A ball bearing 20 x 47 x 14 fixes a servo motor's shaft along its axis. Design the piece that holds its outer ring in the housing.

Measure from the bearing's face. The outer ring spans 38 to 47 across. Inside that are a seal and the inner ring, 29 across, which turns at 3000 rpm and must not be touched. The housing is of aluminium and has an M50 x 1 thread, with its run-out groove, over the 8 mm in front of the bearing, and the piece may not stand out beyond it, because leads pass there. A shaft neck 26 across runs through the middle. A spring loads the bearing with 178 N along the axis all the time, and the ring must have no play. It is tightened from the open side and should come out again for a bearing change. Quantity: 10,000 a year, running at about 105 °C.

The housing's thread asks for a ring nut, which takes up all play and can be undone. It is turned from free-cutting steel 11SMnPb30, which threads cleanly, and blackened against rust.

It is M50 x 1 and 8 long, so it ends flush with the housing's thread. The 32 bore leaves 3 mm round the shaft's neck. On the bearing side the face is sunk by 0.5 inside a diameter of 42. The nut therefore presses on the outer ring alone and stays off the seal and the inner ring.

Nothing may stand out of the housing, so the nut has two holes for a pin spanner, 4 across and 4 deep, on a 40 circle. They are blind, which keeps the pressing face whole. Both ends of the thread have a 0.6 chamfer to start it.

Tightening alone wouldn't keep the nut in place. From 20 to 105 °C the aluminium housing outgrows the 14 mm wide steel ring by about 0.01 mm, which can take all the nut's grip, and vibration may then unscrew it. The nut is therefore fitted with drops of low-strength threadlocker, good for 150 °C, at three places on the thread; the pin spanner still undoes it. The drops go on the nut's degreased thread, on the half away from the bearing, so that none is pushed into the bearing. The spring takes up the 0.01, since it pushes the ring away from the nut, against the housing's shoulder.

The model, in CadQuery:

```python
"""Bearing nut. Ring nut with two holes for a pin spanner."""

from math import radians, tan
import cadquery as cq

REAR_BEARING_AT = 138
REAR_HUB_END = 130
BEARING_NUT = 50  # M50 x 1, locked with three drops of low-strength threadlocker
BEARING_NUT_BORE = 32
BEARING_NUT_EDGE = 0.6
BEARING_NUT_RECESS = (42, 0.5)
BEARING_NUT_L, SPANNER_CIRCLE, SPANNER_HOLE = REAR_BEARING_AT - REAR_HUB_END, 40, (4, 4)


def revolved(*loop):
    """A section (r, z) revolved about Z."""
    return cq.Workplane("XZ").polyline(loop).close().revolve(360, (0, 0, 0), (0, 1, 0))


def slope(length, angle):
    return length * tan(radians(angle))


r, R, c, (recess, sunk), (pin, depth) = BEARING_NUT_BORE / 2, BEARING_NUT / 2, BEARING_NUT_EDGE, BEARING_NUT_RECESS, SPANNER_HOLE
nut = revolved((r, sunk), (recess / 2, sunk), (recess / 2, 0), (R - c, 0), (R, c), (R, BEARING_NUT_L - c), (R - c, BEARING_NUT_L), (r, BEARING_NUT_L))
hole = revolved((0, 0), (pin / 2, 0), (pin / 2, -depth), (0, -depth - slope(pin / 2, 31)))
for x in (SPANNER_CIRCLE / 2, -SPANNER_CIRCLE / 2):
    nut = nut.cut(hole.translate((x, 0, BEARING_NUT_L)))

result = nut
```
